On this axis the belt stands still and the drive climbs along it, so both belt ends must be tied to the beam. The same plate should serve at either end. Datum: x inward from the beam's end, y = 0 in the middle, z = 0 at the beam's underside.

The AT3 belt is 16 mm wide, teeth down and 1.1 mm high, with its lands at z = 49.2. It pulls inward with up to 890 N and allows 64 N a tooth. The beam's top channel is 26 mm wide with its floor at z = 46. A window in that floor, also 26 mm wide, runs from the end to x = 22, down to z = 36.5.

A clamp above holds the belt down in the teeth as far as x = 42 and presses on the plate beside the belt, from y = ±8.25 to ±12.5 at z = 48.1, with two M3 screws at x = 16, y = ±10.3. At one end the plate bears on the beam. At the other an M4 screw at y = 0, z = 41 draws it outward by up to 7 mm. The end plate there has a pocket for what passes the beam's end, 29.6 mm wide with round ends, from z = 46 to 50.2 and 7.3 mm deep.

2,000 a year, indoors.

Fourteen teeth hold 14 × 64 = 896 N, just above the 890 N pull, and make the plate 42 mm long.

The belt leaves little height over the channel floor, so the toothed part is only 3 mm thick and clears the floor by 0.2 mm. The pull is taken lower down, by a lug from x = 8 to 22 that hangs in the window to z = 37. At one end the lug's inner face bears on the end of the window. At the other, the M4 screw pulls on a thread through the lug's full 14 mm, and the 8 mm in front of it leaves room for the 7 mm of travel. The toothed tail then runs up to 7 mm into the end plate's pocket, with 0.3 mm to spare.

The lug also gives the M3 clamp screws their depth. Beside the belt the plate is milled down to 1.9 mm, too thin for a thread, but at x = 16 the threads run 6.5 mm deep, on into the lug.

Teeth and lug share one outline, so a 6061 extrusion gives both and each plate is a 25 mm slice.

The part in build123d (millimetres):

```python
"""Anchor plate."""

import math
from build123d import *

PITCH = {3: 0.5, 4: 0.7, 5: 0.8}
BELT_PITCH = 3
BELT_BACK, BELT_LAND = 0.6, 0.2  # back and land, from the pitch line
TOOTH_H, TOOTH_TIP, TOOTH_FLANK = 1.1, 1.5, 25
TOOTH_SLOPE = math.tan(math.radians(TOOTH_FLANK))
TOOTH_ROOT = TOOTH_TIP + 2 * TOOTH_H * TOOTH_SLOPE
CAR_TOP = 66
CLAMP_W = 25
CLAMP_TROUGH = 16.5
CLAMP_SCREW_Y = 10.3
IDLER_D = 32
FIXED_BELT_TOP = CAR_TOP - IDLER_D / 2
ANCHOR_TEETH, ANCHOR_PLATE_T, ANCHOR_SCREW_X, ANCHOR_PLATE_TAP = 14, 3, 16, 6.5  # fourteen teeth bear 896 N
ANCHOR_PLATE_L, ANCHOR_PLATE_TOP = ANCHOR_TEETH * BELT_PITCH, FIXED_BELT_TOP - BELT_BACK - BELT_LAND
LUG_X, LUG_FOOT, LUG_SCREW_Z = (8, 22), 37, 41
PX = (1, 0, 0)
NX = (-1, 0, 0)
PY = (0, 1, 0)
PZ = (0, 0, 1)
DOWN = (Align.CENTER, Align.CENTER, Align.MAX)
SIDES = (-1, 1)


def facing(way, point):
    """A place at point whose z points along way."""
    return Plane(point, x_dir=PY if way[0] else PX, z_dir=way).location


def on(way, points):
    """Places on a face that looks along way."""
    return Locations(*[facing(way, p) for p in points])


def hole(d, depth):
    Cylinder(d / 2, depth, align=DOWN, mode=Mode.SUBTRACT)


def drill_depth(m, depth):
    return round(depth + 1.5 * PITCH[m] + 0.15, 1)


def tapped(m, depth):
    hole(m, depth)
    hole(m - PITCH[m], drill_depth(m, depth))


def both_sides(half):
    """A closed outline from its right half."""
    return half + [(-u, v) for u, v in reversed(half) if u]


ALONG_X = (Align.MIN, Align.CENTER, Align.MAX)


def toothed_section(teeth, thickness, lug=False):
    """The belt's tooth form along a plate, in (x, z); x = 0 is the belt's cut end, and its lands lie on z = 0."""
    with BuildSketch() as section:
        Rectangle(teeth * BELT_PITCH, thickness, align=(Align.MIN, Align.MAX))
        if lug:
            with Locations((LUG_X[0], 0)):
                Rectangle(LUG_X[1] - LUG_X[0], ANCHOR_PLATE_TOP - LUG_FOOT, align=(Align.MIN, Align.MAX))
        with Locations(*[((k + 0.5) * BELT_PITCH, 0) for k in range(teeth)]):
            Polygon(*both_sides([(TOOTH_TIP / 2, -TOOTH_H), (TOOTH_ROOT / 2, 0)]), align=None, mode=Mode.SUBTRACT)
    return section.sketch


def toothed_plate(section, length):
    """Beside the belt the teeth are taken off, which leaves two flats for the clamp to press on."""
    with BuildPart(mode=Mode.PRIVATE) as part:
        extrude(Plane.XZ * section, amount=CLAMP_W / 2, both=True)
        with Locations(*[(0, s * (CLAMP_TROUGH + CLAMP_W) / 2) for s in SIDES]):
            Box(length, CLAMP_W, TOOTH_H, align=ALONG_X, mode=Mode.SUBTRACT)
    return part.part


ANCHOR_SCREWS = [(ANCHOR_SCREW_X, s * CLAMP_SCREW_Y) for s in SIDES]
LUG_SCREW = (LUG_X[0], 0, LUG_SCREW_Z - ANCHOR_PLATE_TOP)


def anchor_plate_section():
    return toothed_section(ANCHOR_TEETH, ANCHOR_PLATE_T, lug=True)


blank = toothed_plate(anchor_plate_section(), ANCHOR_PLATE_L)
with BuildPart() as part:
    add(blank)
    with on(PZ, [(x, y, -TOOTH_H) for x, y in ANCHOR_SCREWS]):
        tapped(3, ANCHOR_PLATE_TAP)
    with on(NX, [LUG_SCREW]):
        hole(4, LUG_X[1] - LUG_X[0])

result = part.part
```
